A toy robot's sensor head nods on a powered hinge. The fixed side of the hinge is a housing of two identical pieces, parted at its mid-plane, and this is one of them. Origin on the hinge axis at mid-plane; z along the axis, x toward the next cube; mm.

- Servo: x -5 to 15, y ±4, z ±8.4, output on the axis. Stall torque 0.2 N m.
- Bearing journals: 13.4 across, from z = ±8.55 outward.
- The swinging fork has cheeks at z = ±10.2 and a floor 10.7 from the axis; it turns 180°. Both sides keep within the lines y = ±x.
- A coupling face 35.2 across closes the end at x = 20. Its ears reach ±14.1 in y and z, at x 17.1 to 18.3.
- Circuit board behind it: x 15.8 to 16.6, 34.4 along z, 22.4 along y.
- A lamp guide of 3.6 shows at (15.1, 0), in a wall 1.5 thick.
- Two flat leads with 0.6 cores pass beside the servo and must not be tugged.
- 20,000 pieces a year; screwdriver assembly.

The fork leaves a drum 20 mm wide and little more than 10 mm in radius, so the walls have to be thin. I mould the piece in ABS, drawn along the hinge axis. The drum has 10.25 mm radius with a 1.3 mm wall, and widens at 45° into the foot that holds the coupling face by its ears.

A 13.6 mm bore in the drum's end wall is the bearing, with 0.2 mm of play.

Ribs at x = 7.5 mm hold the servo's sides. At stall they take 0.2 N m / 7.5 mm = 27 N, shared by the two halves. Lower down the same ribs step back to 0.5 mm from the case, less than a 0.6 mm core, so they clamp the leads against the servo.

Each half has one screw head and one pilot, at y = ±7.5 mm, so two copies close on each other. A spigot on the pilot post enters the other half and lines them up.

The model, in CadQuery:

```python
"""Base half."""

import math
import cadquery as cq

MODULE = 40
HALF = MODULE / 2
WALL = 1.5
INSIDE = HALF - WALL
DRAFT = 0.5
EDGE_R = 0.6
RIB = 1.1
LEAD_IN = 0.3
SLIP, RUNNING = 0.05, 0.2  # a side, round a bought unit; on the diameter of a plain bearing
PILOT_D, PILOT_DEPTH, CLEAR_D, COUNTERBORE_D = 1.3, 6.5, 1.9, 3.4
HEAD_POST_R, PILOT_POST_R = 2.6, 1.9
BASE_HEAD_SEAT = 2.6
SPIGOT_D, SPIGOT_H = 3.2, 1
OPENING_R = 17.7
FACE_T = 1.7
EAR, EAR_BACK = 14.1, 2.9
EAR_STOP = EAR + 0.15
WING_FROM, WING_TIP, WING_FACE = 12, 10.5, HALF - EAR_BACK - 0.1
GUIDE_D = 3.6
DRUM_R = 10.25
NECK = 10
FLOOR = 10.5
TIP_R = 0.5
HINGE_WALL = 1.3
BASE_SCREW = (7.5, 7.5)
HINGE_LAMP_AT = 15.1
SERVO_NOSE = 5
SERVO_T = 8
SERVO_H = 16.8
JOURNAL_D = 13.4
CLAMP_GAP = 0.5


def drafted(sketch, root, tip, draft=DRAFT):
    """Extrudes a sketch from the height root to the height tip, narrowing toward the tip by the draft."""
    return cq.Workplane("XY", origin=(0, 0, root)).placeSketch(sketch).extrude(tip - root, taper=draft)


def straight(sketch, root, tip):
    return drafted(sketch, root, tip, draft=0)


def disc(place, r):
    return cq.Sketch().push([place]).circle(r).reset()


def patch(x0, x1, y0, y1, r=0):
    sketch = cq.Sketch().push([((x0 + x1) / 2, (y0 + y1) / 2)]).rect(abs(x1 - x0), abs(y1 - y0)).reset()
    if r:
        sketch = sketch.vertices().fillet(r).reset()
    return sketch


def cored(place, d, mouth, end):
    """A hole that a tapered pin forms; d is its diameter at the narrow end."""
    lean = abs(mouth - end) * math.tan(math.radians(DRAFT))
    return drafted(disc(place, d / 2 + lean), mouth, end)


def dowel(place, root, tip, d):
    """Moulded pin with a lead-in."""
    lead = tip - math.copysign(LEAD_IN, tip - root)
    lead_r = d / 2 - abs(lead - root) * math.tan(math.radians(DRAFT))
    return drafted(disc(place, d / 2), root, lead).union(drafted(disc(place, lead_r), lead, tip, draft=35))


def wedge(front, face, slack):
    """Outline between two planes, whose flanks lie slack inside the module's diagonals."""
    return cq.Sketch().polygon([
        (front, slack - front),
        (face, slack - face),
        (face, face - slack),
        (front, front - slack),
        (front, slack - front),
    ])


def knuckle(r, to):
    return (
        cq.Sketch()
        .segment((0, -r), (to, -r))
        .segment((to, r))
        .segment((0, r))
        .arc((0, r), (-r, 0), (0, -r))
        .assemble()
    )


def hinge_foot():
    return wedge(FLOOR, HALF, FLOOR - DRUM_R).vertices(">X").fillet(TIP_R).reset()


def blended(sketch, top):
    """A drafted block with a small round on its outer edges."""
    return drafted(sketch, 0, top).faces(">Z").edges().fillet(EDGE_R / 2)


def base_body():
    return blended(hinge_foot(), HALF).union(blended(knuckle(DRUM_R, FLOOR + 1), NECK))


def face_seat(body):
    """The room in a hinge half's foot, with the opening and the ear slots for its coupling face."""
    body = body.cut(drafted(wedge(FLOOR + HINGE_WALL, INSIDE, 2.1), 0, INSIDE))
    opening = drafted(wedge(HALF - FACE_T - 0.15, HALF + 2, 1.6), 0, HALF).intersect(
        cq.Workplane("YZ").circle(OPENING_R).extrude(MODULE, both=True)
    )
    body = body.cut(opening)
    for side in (1, -1):
        wing = patch(WING_FACE - RIB - 0.1, WING_FACE, side * (WING_FROM - 0.6), side * 15.1)
        stop = patch(WING_FACE - 0.5, INSIDE + 0.3, side * WING_FROM, side * (WING_FROM + RIB))
        body = body.union(drafted(wing, INSIDE, WING_TIP + 1)).union(drafted(stop, INSIDE, EAR_STOP))
    return body


x, y = BASE_SCREW
deck, room = SERVO_H / 2 + SLIP, DRUM_R - HINGE_WALL

part = face_seat(base_body())

# The servo's room, round the two screw posts, which widen toward the deck
head_post = patch(x - HEAD_POST_R, x + HEAD_POST_R, y - HEAD_POST_R, HALF, HEAD_POST_R - 0.1)
pilot_post = patch(x - PILOT_POST_R, x + PILOT_POST_R, -HALF, PILOT_POST_R - y, PILOT_POST_R - 0.1)
neck = (
    drafted(knuckle(room, FLOOR + 2), 0, deck)
    .cut(drafted(head_post, 0, deck, draft=-DRAFT))
    .cut(drafted(pilot_post, 0, deck, draft=-DRAFT))
)
part = part.cut(neck).cut(straight(disc((0, 0), (JOURNAL_D + RUNNING) / 2), deck, NECK))

# Ribs that locate the servo; their stepped ends clamp the yoke's ribbon and the servo's lead against its case
for side in (1, -1):
    rib = patch(x - RIB / 2, x + RIB / 2, side * (SERVO_T / 2 + SLIP), side * y)
    clamp = patch(x - RIB / 2 + 0.05, x + RIB / 2 - 0.05, side * (SERVO_T / 2 + CLAMP_GAP), side * y)
    end = patch(x - RIB / 2 + 0.1, x + RIB / 2 - 0.1, side * (SERVO_T / 2 + CLAMP_GAP + 0.05), side * y)
    part = (
        part.union(drafted(rib, deck, deck / 2))
        .union(drafted(clamp, deck / 2, 0.9))
        .union(drafted(end, 0.9, 0.3, draft=25))
    )
part = part.union(drafted(patch(-room - 0.3, -SERVO_NOSE - SLIP, -RIB / 2, RIB / 2), deck, deck / 2))
part = part.cut(straight(disc((HINGE_LAMP_AT, 0), GUIDE_D / 2), INSIDE, HALF))

# A spigot on one post enters the other half's post
part = part.cut(straight(disc((x, y), SPIGOT_D / 2 + 0.05), 0, SPIGOT_H + 0.1))
part = part.union(dowel((x, -y), 0, -SPIGOT_H, SPIGOT_D))

# Screw holes: counterbored for the head, blind where the tip bites
part = (
    part.cut(cored((x, y), COUNTERBORE_D, NECK, BASE_HEAD_SEAT))
    .cut(cored((x, y), CLEAR_D - 0.1, 0, BASE_HEAD_SEAT))
    .cut(drafted(disc((x, -y), PILOT_D / 2 + 0.03), -SPIGOT_H, PILOT_DEPTH))
)

result = part
```
